The big top hatch of our aircraft's pod is a thin formed plastic shell, open below, and its sides spread and flutter. We want one stiffener across it that also locates the sides on the airframe.

Datum: pod centreline, at the top of a 3 mm plywood shelf. At the stiffener's station the hatch's inside is 110 mm out on each side and 122 mm high at the crown, with well-rounded shoulders; its lower edge is about 7 mm above the shelf. The shelf has a slot each side, from 92.7 to 103.3 mm out and 21.5 mm long fore and aft. The hatch slides 17 mm forward before it lifts, with the stiffener on it. A seal and its lip follow the hatch's edge, up to 16 mm above the shelf.

Wire looms pass through up to 83 mm out and 45 mm high. It lives in damp air. Forty a year.

A flat hoop bonded inside the hatch does both jobs, and a flat part can be laser cut without tooling. I use 3 mm birch plywood: light, stiff in its plane and easy to bond to the shell. Varnish keeps the damp out.

The outer edge follows the hatch's inside less a bond line. The hoop is about 18 mm deep all round, so its inner edge is 92 mm out at the shelf. Higher up it curves in: at the top of the looms, 45 mm high, it is 86 mm out and clears them by just under 3 mm.

Each side ends in a foot 10 mm wide, from 93 to 103 mm out, with 0.3 mm of play in its slot. The feet reach 6 mm below the shelf's top, right through the plywood, so the sides can move neither in nor out. Being only 3 mm thick, they have the length of slot they need for the 17 mm slide. Outside the feet I cut the hoop away up to 18 mm above the shelf, to clear the seal and its lip.

The model, in CadQuery:

```python
"""Hatch hoop, laid flat: x across from the pod's centreline, y up from the aircraft's feet, z through the plywood.
The top of the shelf lies at y = 347."""

import math
import cadquery as cq

GLUE = 0.15  # bond line
PLY = 3
POD = [(0, 0, 328, 328, 328, 2, 2), (10, 35, 314, 348, 328, 2, 2), (28, 53, 301, 370, 328, 2, 2), (60, 68, 285, 396, 328, 2.05, 2.3),
       (110, 82, 268, 421, 328, 2.15, 2.8), (160, 92, 257, 439, 328, 2.3, 3.4), (240, 103, 250, 457, 328, 2.4, 4.2), (350, 112, 247, 471, 330, 2.6, 4.8),
       (470, 116, 247, 477, 335, 3, 5), (610, 112, 247, 473, 340, 3.7, 5), (720, 105, 247, 461, 340, 4.6, 5), (860, 93, 247, 441, 338, 5, 5), (1010, 78, 247, 418, 335, 5, 5)]
POD_WALL = 1.8
POD_DRAFT = 2  # on belly and back, from the joint of the halves
LINING = POD_WALL + GLUE
HATCH_Z = 351
HOOP_Y = 356
HOOP_FOOT = (93, 103)
HOOP_DEPTH = 20
HATCH_LIP = (6, 8, 1.5)
SILL_Z = 344


def span_at(xs, x):
    """The index of the last of the rising xs that is not above x."""
    return sum(v <= x for v in xs) - 1


def eased(xs, values, x):
    """The value at x on a smooth curve that never overshoots the given ones."""
    def slope(i):
        p, q = ((values[j + 1] - values[j]) / (xs[j + 1] - xs[j]) for j in (max(i - 1, 0), min(i, len(xs) - 2)))
        return 2 * p * q / (p + q) if p * q > 0 else 0
    k = min(max(span_at(xs, x), 0), len(xs) - 2)
    h = xs[k + 1] - xs[k]
    t = (x - xs[k]) / h
    return (1 + 2 * t) * (1 - t) ** 2 * values[k] + t * (1 - t) ** 2 * h * slope(k) + t * t * (3 - 2 * t) * values[k + 1] + t * t * (t - 1) * h * slope(k + 1)


def row_at(rows, y, inset=0):
    """The row of a round-nosed body at y, or of the surface that lies inset inside it."""
    if not inset:
        roots = [math.sqrt(r[0] - rows[0][0]) for r in rows]
        return (y, *(eased(roots, [r[i] for r in rows], math.sqrt(max(y - rows[0][0], 0))) for i in range(1, 7)))
    near = [(row_at(rows, y + inset * math.sin(a)), inset * math.cos(a)) for a in (math.radians(k) for k in range(-88, 89, 4))]
    return (y, min(r[1] - w for r, w in near), max(r[2] + w for r, w in near), min(r[3] - w for r, w in near), *row_at(rows, y)[4:])


def section(row, steps=20, draft=0):
    y, half, bottom, top, mid, *powers = row
    edges = []
    for high, power in zip((top - mid, bottom - mid), powers):
        turns = [k * math.pi / 400 for k in range(401)]
        keel = math.copysign(half * math.tan(math.radians(draft)) * min(power - 2, 1), high)
        oval = [(math.copysign(abs(math.cos(t)) ** (2 / power), math.cos(t)), round(math.sin(t), 12) ** (2 / power)) for t in turns]
        fine = [cq.Vector(half * u, y, mid + (high - keel) * v + keel * (1 - abs(u))) for u, v in oval]
        run = [0]
        for a, b in zip(fine, fine[1:]):
            run.append(run[-1] + (b - a).Length)
        spots = [(span_at(run, s), s) for s in (run[-1] * k / steps for k in range(1, steps))]
        points = [fine[0], *(fine[i] + (fine[i + 1] - fine[i]) * ((s - run[i]) / (run[i + 1] - run[i])) for i, s in spots), fine[-1]]
        ways = [cq.Vector(0, 0, math.copysign(run[-1] / steps, way * high)) for way in (1, -1)]
        edges.append(cq.Edge.makeSpline(points, tangents=ways, parameters=list(range(steps + 1)), scale=False))
    return cq.Wire.assembleEdges(edges)


def hull(rows, inset=0, count=18, steps=12, past=0, draft=0):
    """A smooth solid along y with a round nose and a square end."""
    nose, end = rows[0][0] + inset, rows[-1][0] + past
    return cq.Solid.makeLoft([section(row_at(rows, nose + (end - nose) * ((k + 0.6) / (count + 0.6)) ** 2, inset), steps, draft) for k in range(count + 1)])


def pod_body(inset=0):
    return hull(POD, inset, count=24, steps=16, past=inset, draft=POD_DRAFT)


def laid_flat(wire):
    """An upright wire at y = 0, turned down into the XY plane."""
    return wire.rotate(cq.Vector(0, 0, 0), cq.Vector(1, 0, 0), -90)


def frame_outline(y, thickness):
    """The inside of the pod for a frame whose front face stands at y, in the frame's own plane."""
    narrower = min(y, y + thickness, key=lambda at: row_at(POD, at)[1])
    cross = cq.Face.makePlane(1200, 1200, cq.Vector(0, narrower, 0), cq.Vector(0, -1, 0))
    face = pod_body(LINING).intersect(cross).Faces()[0]
    return laid_flat(face.outerWire().translate(cq.Vector(0, -narrower, 0)))


def plate(wire):
    return cq.Workplane("XY").add(wire).toPending().extrude(PLY)


def opening(x0, x1, y0, y1):
    return cq.Workplane("XY").center((x0 + x1) / 2, (y0 + y1) / 2).rect(abs(x1 - x0), abs(y1 - y0)).extrude(PLY)


inner, outer = HOOP_FOOT
hoop = (
    plate(frame_outline(HOOP_Y, PLY))
    .cut(plate(laid_flat(section((0, *row_at(POD, HOOP_Y, HOOP_DEPTH)[1:])))))
    .cut(opening(-130, 130, 200, SILL_Z - 3))
    .cut(opening(-inner, inner, 200, SILL_Z + PLY))
)
for side in (1, -1):
    hoop = hoop.cut(opening(side * outer, side * 130, 200, HATCH_Z + HATCH_LIP[1] + 6))

result = hoop
```
